In a pair of kitchen scissors this blade carries the pivot post round with it. The post is 7.92 mm in diameter with two flats 6.45 mm apart, parallel to x, and a 12 mm screw head pulls on the blade's back. Take the post's axis as origin, x towards the handles, and z = 0 as the sliding plane. The other blade's edge runs from (-13.5, 8.8) to (-101.6, 0.7) when shut, and its face bows 0.4 mm past z = 0 at the tip. The edges must press together at their crossing and pass each other by the end of the stroke.

A plastic finger loop is moulded on. Its bar starts at y = -2, its finger opening at y = -17, and its end face slopes from (113.5, -2) to (135.5, -29). The moulder has to hold the blade beyond that face, but nothing may reach past x = 160. The hand squeezes with 300 N, 90 mm out, and a stop bears at x = 92.5. Make 50,000 a year for wet, acid food, in black.

The post has to turn with this blade, so its hole is an 8 mm round cut down to 6.5 mm between flats, which leaves 0.05 mm of play. It is broached while the steel is soft. The blade is 420 stainless, blanked from 3 mm strip, bowed, hardened, ground, blackened and honed.

The bow is one arc of 13.7 m radius, from 10 mm behind the post to 0.4 mm past the sliding plane at the tip. It makes the edges press where they cross. The edge ends at y = -0.3, so the tips pass by about 1 mm.

Behind the neck the tang is 9 mm wide at its root, where 300 N × 48 mm gives about 355 MPa, and a 10 mm radius eases the corner. It runs under the stop and the whole length of the bar, and ends in a tab about 8 mm proud of the handle's end face, where the mould grips it. A 4 mm hole in the neck lets the plastic through.

The part in FreeCAD (millimetres):

```python
"""Finger blade."""

import math

import FreeCAD as App
import Part
from FreeCAD import Vector

BLADE_T = 3
BEVEL_ANGLE = 36
HONE_ANGLE, HONE_W = 45, 0.4  # the bright line along the edge
HEEL_X, HEEL_R = -13.5, 0.5  # here the wheel swings off the edge
EDGE_RUN = 100  # from the heel on past the tip
BOW, RIDE, REACH = 0.4, 10, 105  # each blade is one arc, from the ride behind the pivot to BOW past the shear plane at the tip
BOW_R = (REACH**2 - RIDE**2) / (2 * BOW)
PIVOT_D, PIVOT_FLATS = 8, 6.5
ANCHOR_D = 4  # the ABS flows through the tangs
FINGER_ANCHORS = [(25, -20.5)]
FINGER_BLADE = [(10.5, -13.3, 14), (-102.6, -0.3, 0.3), (-100, 3.5, 0.5), (-68.5, 8, 30)]
SPINE_LEDGE = [(-13.5, 11.2, 0.5), (-13, 12.1, 0.5), (-0.5, 12.7, 0.5), (0.5, 12, 1)]
FINGER_NECK = [(8, 12.4, 6), (30.5, -4, 3)]
TANG_BACK = [(36, -3.3, 20), (109, -3.3, 5), (114, -4.9, 5)]  # a full tang that ends in the tab
END_TAB = [(126.2, -5, 1), (136.7, -17.7, 1), (131, -29, 1.6)]
TANG_BELLY = [(111.5, -9, 2), (74, -13.7, 30), (34.5, -12, 10), (27.5, -32.5, 2)]
FINGER_OUTLINE = FINGER_BLADE + SPINE_LEDGE + FINGER_NECK + TANG_BACK + END_TAB + TANG_BELLY


def tan(degrees):
    return math.tan(math.radians(degrees))


def rounded(corners):
    """A face from corners (x, y, radius)."""
    points = [Vector(x, y, 0) for x, y, _ in corners]
    arcs = []
    for i, (_, _, radius) in enumerate(corners):
        corner = points[i]
        back = (points[i - 1] - corner).normalize()
        ahead = (points[(i + 1) % len(points)] - corner).normalize()
        half = back.getAngle(ahead) / 2
        length = radius / math.tan(half)
        middle = (back + ahead).normalize() * (radius / math.sin(half) - radius)
        arcs.append((corner + back * length, corner + middle, corner + ahead * length))
    edges = []
    for arc, following in zip(arcs, arcs[1:] + arcs[:1]):
        edges.append(Part.Arc(*arc).toShape())
        edges.append(Part.LineSegment(arc[2], following[0]).toShape())
    return Part.Face(Part.Wire(edges))


def inner_face(x):
    """How far the bowed inner face lies short of the shear plane at x; toward the tip it stands past it."""
    return (RIDE**2 - x**2) / (2 * BOW_R)


def edge_of(outline, side):
    """The heel of a cutting edge, the way to the tip, and the way into the blade. side: 1 in front, -1 behind."""
    (x0, y0, _), (x1, y1, _) = outline[:2]
    heel = Vector(HEEL_X, y0 + (y1 - y0) * (HEEL_X - x0) / (x1 - x0), side * inner_face(HEEL_X))
    way = (Vector(x1, y1, side * inner_face(x1)) - heel).normalize()
    return heel, way, Vector(0, 0, side).cross(way).normalize()


def bevel(outline, side):
    """What the wheel takes off the outer face: bevel and honed edge, with a round run-out at the heel."""
    heel, way, inward = edge_of(outline, side)
    outward = way.cross(inward)
    hone_z, top, past = HONE_W * tan(HONE_ANGLE), BLADE_T + 1, 0.1
    section = [
        (-past, -past * tan(HONE_ANGLE)),
        (HONE_W, hone_z),
        (HONE_W + (top - hone_z) / tan(BEVEL_ANGLE), top),
        (-past, top),
    ]
    points = [heel + inward * u + outward * v for u, v in section]
    face = Part.Face(Part.makePolygon(points + points[:1]))
    run = face.extrude(way * EDGE_RUN)
    run_out = face.revolve(heel - inward * HEEL_R, outward, 90)
    return run.fuse(run_out)


def blade(outline, anchors, side, flats):
    """Drawn free. Where the edges cross, each blade springs the other aside, so they press together there with 7 to 17 N."""
    tip, end = -REACH - 1, max(x for x, _, _ in outline) + 1

    def at(x, z):
        return Vector(x, REACH, side * z)

    side_wire = Part.Wire([  # straight tang and ride, bowed blade
        Part.Arc(at(tip, inner_face(tip)), at(0, inner_face(0)), at(RIDE, 0)).toShape(),
        Part.LineSegment(at(RIDE, 0), at(end, 0)).toShape(),
        Part.LineSegment(at(end, 0), at(end, BLADE_T)).toShape(),
        Part.LineSegment(at(end, BLADE_T), at(RIDE, BLADE_T)).toShape(),
        Part.Arc(
            at(RIDE, BLADE_T), at(0, BLADE_T + inner_face(0)), at(tip, BLADE_T + inner_face(tip))
        ).toShape(),
        Part.LineSegment(at(tip, BLADE_T + inner_face(tip)), at(tip, inner_face(tip))).toShape(),
    ])
    side_view = Part.Face(side_wire).extrude(Vector(0, -2 * REACH, 0))
    bottom, height = Vector(0, 0, -2 * BLADE_T), 4 * BLADE_T
    plan = rounded(outline).translated(bottom).extrude(Vector(0, 0, height))
    pivot_hole = Part.makeCylinder(PIVOT_D / 2, height, bottom).common(
        Part.makeBox(2 * PIVOT_D, flats, height, bottom + Vector(-PIVOT_D, -flats / 2, 0))
    )
    shape = side_view.common(plan).cut(pivot_hole)
    for x, y in anchors:
        shape = shape.cut(Part.makeCylinder(ANCHOR_D / 2, height, bottom + Vector(x, y, 0)))
    return shape.cut(bevel(outline, side)).removeSplitter()


result = blade(FINGER_OUTLINE, FINGER_ANCHORS, -1, PIVOT_FLATS)  # its bevel lies on the back
Part.show(result)
```
